Design the sliding bolt of a sprung catch that keeps a drone's tank or battery from jumping out: whatever drops in from above must push it aside, and one finger must draw it back. It slides in a channel 16.4 mm wide, 12.4 mm high and 32 mm long; measured from the channel's mouth, the face to be caught lies 14 mm ahead, and a fixed lug, 8.8 mm wide, stands in the channel from 26.5 to 29.5 mm behind, backing a spring 9 mm across that is 30 mm long and pushes with 8 N when shut. The worst load is a full 22 kg tank thrown up at 1 g, 216 N; 4,000 a year, wet with farm chemicals.

A 9 mm stroke settles the lengths. Shut, the nose stands 21 mm out and overlaps the load by 7 mm; drawn back, it stands 12 mm out and clears it by 2 mm.

The body is 16 x 12 mm, with 0.2 mm of play all round. A window 9.6 mm wide takes the spring and the fixed lug. Its rear end meets the lug when the bolt is shut, and the wider head meets the channel's mouth when it is drawn, so no separate stops are needed.

At the mouth only the window's two walls, each 3.2 x 12 mm, carry the load: 216 N x 17.5 mm / 154 mm³ = 25 MPa, which suits glass-filled nylon.

The nose is bevelled at about 42°, so that a load coming down pushes it aside. A ring with a 21 mm hole takes a fingertip. All of it draws from a two-part mould, and pockets keep the thick head from sinking.

The model, in FreeCAD:

```python
"""Catch bolt. About its middle height. What goes in pushes the bevel aside; a finger in the ring draws it back until its head meets the housing."""

import math

import FreeCAD as App
import Part
from FreeCAD import Vector

DRAFT = 1
RIB_DRAFT = 0.6
CATCH_TRAVEL = 9
BOLT_SECTION = (16, 12)
BOLT_NOSE = 21
BOLT_WINDOW = (-29.5, 3.5, 9.6)
BOLT_RING = 27
CATCH_LENGTH = 32


def lean(height, angle=DRAFT):
    return abs(height) * math.tan(math.radians(angle))


def peg(d, z0, z1, x, draft):
    """A round boss or hole, d across at z0, which narrows toward z1 by the draft."""
    return Part.makeCone(d / 2, d / 2 - lean(z1 - z0, draft), z1 - z0, Vector(x, 0, z0))


def pad(outline, z0, z1, draft):
    """An outline at z0, extruded to z1; it narrows that way by the draft."""
    x0, x1, y0, y1 = outline
    sections = []
    for z, inset in ((z0, 0), (z1, lean(z1 - z0, draft))):
        corners = [
            Vector(x0 + inset, y0 + inset, z),
            Vector(x1 - inset, y0 + inset, z),
            Vector(x1 - inset, y1 - inset, z),
            Vector(x0 + inset, y1 - inset, z),
        ]
        sections.append(Part.makePolygon(corners + corners[:1]))
    return Part.makeLoft(sections, True, True)


(width, height), (back, front, window) = BOLT_SECTION, BOLT_WINDOW
low, high, ring = -height / 2, height / 2, -CATCH_LENGTH - BOLT_RING / 2 - 1

part = pad((-CATCH_LENGTH - 5, CATCH_TRAVEL + 1, -width / 2, width / 2), low, high, RIB_DRAFT)
part = part.fuse(pad((CATCH_TRAVEL, BOLT_NOSE, -width / 2 - 3, width / 2 + 3), low, high, RIB_DRAFT))
part = part.fuse(peg(BOLT_RING, low, high, ring, DRAFT)).removeSplitter()

part = part.cut(peg(BOLT_RING - 6, low, high, ring, -DRAFT))
part = part.cut(pad((back, front, -window / 2, window / 2), low, high, -RIB_DRAFT))
for x0, x1 in ((front + 2.5, CATCH_TRAVEL + 3), (back - 4.5, back - 2)):
    part = part.cut(pad((x0, x1, -window / 2, window / 2), low, high - 4, DRAFT))
part = part.cut(pad((CATCH_TRAVEL + 2.5, BOLT_NOSE - 6, -width / 2, width / 2), low, low + 4.5, DRAFT))

# The bevel passes through x = BOLT_NOSE at 1.5 above the underside
z0, z1 = low - 1, high + 1
x0, x1 = [BOLT_NOSE - 0.9 * (z - low - 1.5) for z in (z0, z1)]
bevel = Part.makePolygon([
    Vector(x0, -width, z0),
    Vector(x0, -width, z1),
    Vector(x1, -width, z1),
    Vector(x0, -width, z0),
])
part = part.cut(Part.Face(bevel).extrude(Vector(0, 2 * width, 0)))

result = part
Part.show(result)
```
